Six high-voltage bushings pass through the steel front of an oil-filled transformer tank. This part closes the wall around them.

- Datum: middle of the bushing group on the wall's outer face, x right, z up.
- Bushing axes: x ±337.5 and ±202.5 at z +80; x ±67.5 at z −80 mm.
- Each seat: 65 mm hole for a 63 mm shank, three 9.5 mm studs on a 111 mm circle, and a clamp reaching 69.5 mm from the axis.
- Each bushing carries up to 600 A at 60 Hz, one phase per hole.
- The surrounding wall is 6 mm structural steel; the joint must be oil tight.
- Stiffening ribs behind the wall leave z ±170 mm free; a post and the tank's side leave x ±419 mm.
- A stand for parked cable elbows is fixed to it, with feet near x ±110, from z 0 to 80 mm.
- The tank bears 75 kPa.
- 200 a year.

A magnetic plate closed round a single phase is heated by that phase's alternating field, and here each hole surrounds 600 A. I therefore cut this part of the wall from stainless steel 304, which is practically non-magnetic.

One plate serves all six bushings. Each needs 72 mm of land round its axis, so that the clamp, at 69.5 mm, stays off the weld. Separate discs of that radius would be 144 mm wide and overlap at the 135 mm pitch. The outline is a 675 × 160 mm rectangle through the outer axes, grown by 72 mm to 819 × 304 mm with round corners.

It is 6 mm thick, so it butts flush with the wall. A strip clamped at ribs 340 mm apart has 0.075 × 340² / (2 × 6²) = 120 MPa at the ribs, which lie outside the insert. The laser cuts outline and holes and marks the places of the studs.

CAD program (build123d, mm):

```python
"""HV insert. Non-magnetic, since each bushing carries the loop's 600 A.

Drawn flat: y here is the brief's z, up the wall, and z = 0 is the wall's outer face, with the tank toward -z."""

from build123d import *

PLATE_T = 6
HV_MID, HV_SPAN, HV_RISE, HV_LAND = (-395, 820), 135, 160, 72  # six even lanes: 45 is left between two tees' heads of 90, and 50 beside a leg of 80
HV_PITCH = 2 * HV_SPAN
HV_PHASES = [(HV_MID[0] + k * HV_PITCH, HV_MID[1] + (abs(k) - 0.5) * HV_RISE) for k in (-1, 0, 1)]
HV_A, HV_B = ([(x + s * HV_SPAN / 2, z) for x, z in HV_PHASES] for s in (-1, 1))  # H1 to H3 of the loop's two sides
HV_HOLE = 65


def on_hv_insert(places):
    return [(x - HV_MID[0], z - HV_MID[1]) for x, z in places]


def hv_insert_face():
    with BuildSketch() as sketch:
        Rectangle(2 * HV_PITCH + HV_SPAN, HV_RISE)
        offset(amount=HV_LAND)
    return sketch.sketch


with BuildPart() as p:
    extrude(hv_insert_face(), -PLATE_T)
    with Locations(*on_hv_insert(HV_A + HV_B)):
        Hole(HV_HOLE / 2)

result = p.part
```
